We need 300 a year of a nut that can let go of its screw, so that a syringe pump's pusher can be slid by hand. The screw is M6 x 1, greased stainless, and its axis is the datum. The nut engages the screw from below and drops 1.55 to 1.8 mm to release. It slides up and down in a carriage pocket 12 mm along the screw and 10 mm across, with 3.3 mm corner radii; there is room from 11 above the axis to 12 below. A stem lifts it with 42 N. The stem ends in a head 5 mm across and 1.9 high, under a neck 3 mm across and 2.3 long, and the head's upper face is 8.5 above the axis when engaged. The stem turns; the nut must not. The screw load is up to 90 N.

Brass runs well on stainless and mills cleanly. The block is 11.94 x 9.94 x 17 mm, 0.06 less than the pocket each way, so the pocket's flats keep it from turning. I tap it M6 x 1 right through while the hole is still whole, then mill away the upper half of the thread.

That opening is 7 mm wide and centred 1.7 mm above the thread's axis. With the nut 1.8 mm down, the screw lies almost in its middle, 0.4 mm clear all round. The opening also trims the ends of the thread, which would otherwise catch the screw's sides; at 1.55 mm down they clear it by about 0.4. A T-slot across the top, 6 wide and 2 high under 2 mm lips, hooks onto the stem's head and lets it turn. The thread that is left carries 90 N over about 48 mm², or 1.9 MPa, which is low enough for slow wear.

CAD program (FreeCAD, mm):

```python
"""Half nut. Tapped M6 x 1, then opened out above, so that the lower half engages."""

import FreeCAD as App
import Part
from FreeCAD import Vector

SCREW_D = 6
POCKET_L, POCKET_W, POCKET_R, NUT_PLAY = 12, 10, 3.3, 0.06  # its flats keep the nut from turning
NUT_L, NUT_Z, OPEN_D, OPEN_UP = POCKET_L - NUT_PLAY, (-6.5, 10.5), 7, 1.7
TEE_W, TEE_H, LIP_GAP, LIP_H = 6, 2, 3.2, 2

nut_w = POCKET_W - NUT_PLAY
nut = Part.makeBox(NUT_L, nut_w, NUT_Z[1] - NUT_Z[0], Vector(-NUT_L / 2, -nut_w / 2, NUT_Z[0]))
upright = [e for e in nut.Edges if e.BoundBox.ZLength > 1]
nut = nut.makeFillet(POCKET_R, upright)

# The two bores run opposite ways, so that each one's seam lies inside the other
screw = Part.makeCylinder(SCREW_D / 2, 2 * NUT_L, Vector(-NUT_L, 0, 0), Vector(1, 0, 0))
opening = Part.makeCylinder(OPEN_D / 2, 2 * NUT_L, Vector(NUT_L, 0, OPEN_UP), Vector(-1, 0, 0))

# T-slot for the stem's head
tee_top = NUT_Z[1] - LIP_H
tee = Part.makeBox(2 * NUT_L, TEE_W, TEE_H, Vector(-NUT_L, -TEE_W / 2, tee_top - TEE_H))
lip = Part.makeBox(2 * NUT_L, LIP_GAP, LIP_H, Vector(-NUT_L, -LIP_GAP / 2, tee_top))

nut = nut.cut(screw.fuse(opening)).cut(tee.fuse(lip))

result = nut.removeSplitter()
Part.show(result)
```
